Four legs of 25.4 mm tube with a 2.1 mm wall, each leaning 31° from upright, carry a 67 kg drone on ship decks and quays. Each needs a foot on its square-cut lower end that grips, spares the deck and keeps water out of the tube. A foot bears 164 N standing and about 330 N in a hard landing. It lives in sun, ozone and salt water, and must stay on when the leg is pulled out of mud or dragged sideways. Yearly need: 96.

Outdoor life in sun and salt water points to EPDM, and a cup with no undercut is a simple compression moulding.

Because the leg leans, the foot never stands on its flat end but on the edge. That edge has a 10 mm radius. At 31° it touches the deck 11.2 mm from the leg's axis. Measured along the leg, the tube's wall, from 10.6 to 12.7 mm, lies over that point with about 8.6 mm of rubber between, so the push along the leg is backed by metal. A sharp edge would fold and tear there.

The sole is 10 mm thick and the foot 32 mm across. The tube sits 22 mm deep in a 25.45 mm bore and is bonded, so the closed cup also seals its end. The side wall thins from 3.3 mm to 1.8 mm at the top, where it only has to hold the bond.

The part in build123d (millimetres):

```python
"""Foot."""

from build123d import *

LEG_D = 25.4
FOOT_D, FOOT_L, FOOT_SOLE, FOOT_R = 32, 32, 10, 10
HIGH = (Align.CENTER, Align.CENTER, Align.MAX)


def hole(d, depth):
    """Drills down from the current locations."""
    Cylinder(d / 2, depth, align=HIGH, mode=Mode.SUBTRACT)


def turned(profile):
    """The solid that a half section (radius, z) sweeps about z."""
    with BuildPart() as solid:
        with BuildSketch(Plane.XZ):
            Polygon(*profile, align=None)
        revolve(axis=Axis.Z)
    return solid.part


def foot_form():
    with BuildPart() as foot:
        add(turned([(0, 0), (FOOT_D / 2, 0), (FOOT_D / 2, FOOT_SOLE + 6), (LEG_D / 2 + 1.8, FOOT_L), (0, FOOT_L)]))
        fillet(foot.edges().group_by(Axis.Z)[0], FOOT_R)
    return foot.part


with BuildPart() as foot:
    add(foot_form())
    with Locations((0, 0, FOOT_L)):
        hole(LEG_D + 0.05, FOOT_L - FOOT_SOLE)

result = foot.part
```
